Needed: 5,000 covers a year to close the rod end of an air cylinder, guide the rod and seal it. Depths count inward from the body's front face, the cover's outer limit.

- Seat: 52 mm H8, down to a step at 9.5 mm.
- A circlip holds the cover from outside, its inner face at 5.0 mm. Its lugs leave 41.6 mm free when seated and 38.6 mm while closed for fitting.
- O-ring 49 x 1.5 mm, to seal outside an air hole that begins at 9.0 mm.
- Rod 20 mm; bush 20 x 23 x 6 mm; rod seal 20 x 28 x 3.8 mm, whose 21.9 mm wiper lip stands 1 mm further out.
- A rubber ring, 30 to 39.4 mm across, strikes the cover at 9.3 mm with 5.9 kN. The piston behind it has a central recess, 27 mm wide and 3.3 mm deep, and may come up to 9.3 mm.
- The bush carries 208 N sideways.

Rim, bush seat and seal groove must share one axis, so the cover is turned from 6061-T6 bar with all three cut in one chucking.

The flange is 4.3 mm thick, which leaves 0.2 mm between step and circlip for the circlip to seat. Its O-ring groove, 49.7 mm across, squeezes the cord by 23 % and lies 1 to 3 mm from the inner face, outside the air hole.

Along the rod I need a 1 mm outer wall, a 4 mm seal groove, a 0.8 mm wall and 6 mm of bush: 11.8 mm. Flange and boss give 8.8 mm, ending 0.5 mm below the body's face. The missing 3 mm becomes a 26 mm hub that enters the piston's recess.

Each blow bends the flange at the 35 mm boss. A 2.5 mm root radius eases that corner and ends at 40 mm, inside the seated lugs. Its fatigue life is to be tested.

The model, in build123d:

```python
"""Front cover. Carries the rod seal and the bush; the flange's inner face lies on z = 0."""

from build123d import *

EDGE = 0.3  # edge break
ROOT_R = 0.4  # inside corners of turned shoulders
CLIP_LIP = 3
CLIP_T = 2
COVER_D = 51.94
FLANGE_T = 4.3  # leaves 0.2 of end play between step and circlip, and 0.08 at the limits
ORING_GROOVE_D = 49.7  # stretches a 49 ring by 1.4 % and squeezes its cord by 23 %
ORING_GROOVE_WIDTH = 2
ORING_LAND = 1  # from the flange's inner face
BOSS_D = 35
BOSS_SETBACK = 0.5  # below the body's face
BOSS_EDGE_R = 1
BOSS_ROOT_R = 2.5  # the flange bends here at each end blow; the circlip's lugs still pass over it
WIPER_OPENING = 22
SEAL_WALL = 1  # ahead of the rod seal's groove
SEAL_GROOVE_D = 28
SEAL_GROOVE_WIDTH = 4
THROAT_D = 20.4
HUB_D = 26  # nests in the piston at full stroke
HUB_HEIGHT = 3
BUSH_OD = 23  # seat of a wrapped bush with the diameters of ISO 3547
BUSH_LENGTH = 6  # the short length that is rolled for cylinder makers
CLIP_DEPTH = CLIP_LIP + CLIP_T
COVER_DEPTH = CLIP_DEPTH + FLANGE_T  # body's face to a cover's inner face; air holds the cover against its circlip
BOSS_TOP = COVER_DEPTH - BOSS_SETBACK  # over the cover's inner face
SEAL_GROOVE_Z = BOSS_TOP - SEAL_WALL - SEAL_GROOVE_WIDTH
UP = (Align.CENTER, Align.CENTER, Align.MIN)
DOWN = (Align.CENTER, Align.CENTER, Align.MAX)


def rim(part, d, z):
    """The circular edge of diameter d at height z."""
    circles = part.edges().filter_by(GeomType.CIRCLE)
    return circles.filter_by(lambda e: abs(2 * e.radius - d) < 0.01 and abs(e.arc_center.Z - z) < 0.01)


def band(inner, outer, z, width):
    """Half section, in the XZ plane, of a ring between two diameters, from z upward."""
    with BuildSketch(Plane.XZ) as section:
        with Locations((inner / 2, z)):
            Rectangle((outer - inner) / 2, width, align=Align.MIN)
    return section.sketch


with BuildPart() as cover:
    Cylinder(COVER_D / 2, FLANGE_T, align=UP)
    Cylinder(BOSS_D / 2, BOSS_TOP, align=UP)
    Cylinder(HUB_D / 2, HUB_HEIGHT, align=DOWN)
    fillet(rim(cover, BOSS_D, FLANGE_T), BOSS_ROOT_R)
    fillet(rim(cover, BOSS_D, BOSS_TOP), BOSS_EDGE_R)
    revolve(band(ORING_GROOVE_D, COVER_D, ORING_LAND, ORING_GROOVE_WIDTH), Axis.Z, mode=Mode.SUBTRACT)
    Hole(THROAT_D / 2)
    revolve(band(0, BUSH_OD, -HUB_HEIGHT, BUSH_LENGTH), Axis.Z, mode=Mode.SUBTRACT)
    revolve(band(0, SEAL_GROOVE_D, SEAL_GROOVE_Z, SEAL_GROOVE_WIDTH), Axis.Z, mode=Mode.SUBTRACT)
    revolve(band(0, WIPER_OPENING, BOSS_TOP - SEAL_WALL, SEAL_WALL), Axis.Z, mode=Mode.SUBTRACT)
    fillet(rim(cover, HUB_D, 0) + rim(cover, BUSH_OD, BUSH_LENGTH - HUB_HEIGHT), ROOT_R)
    chamfer(rim(cover, COVER_D, 0) + rim(cover, COVER_D, FLANGE_T) + rim(cover, HUB_D, -HUB_HEIGHT)
            + rim(cover, BUSH_OD, -HUB_HEIGHT) + rim(cover, WIPER_OPENING, BOSS_TOP), EDGE)

result = cover.part
```
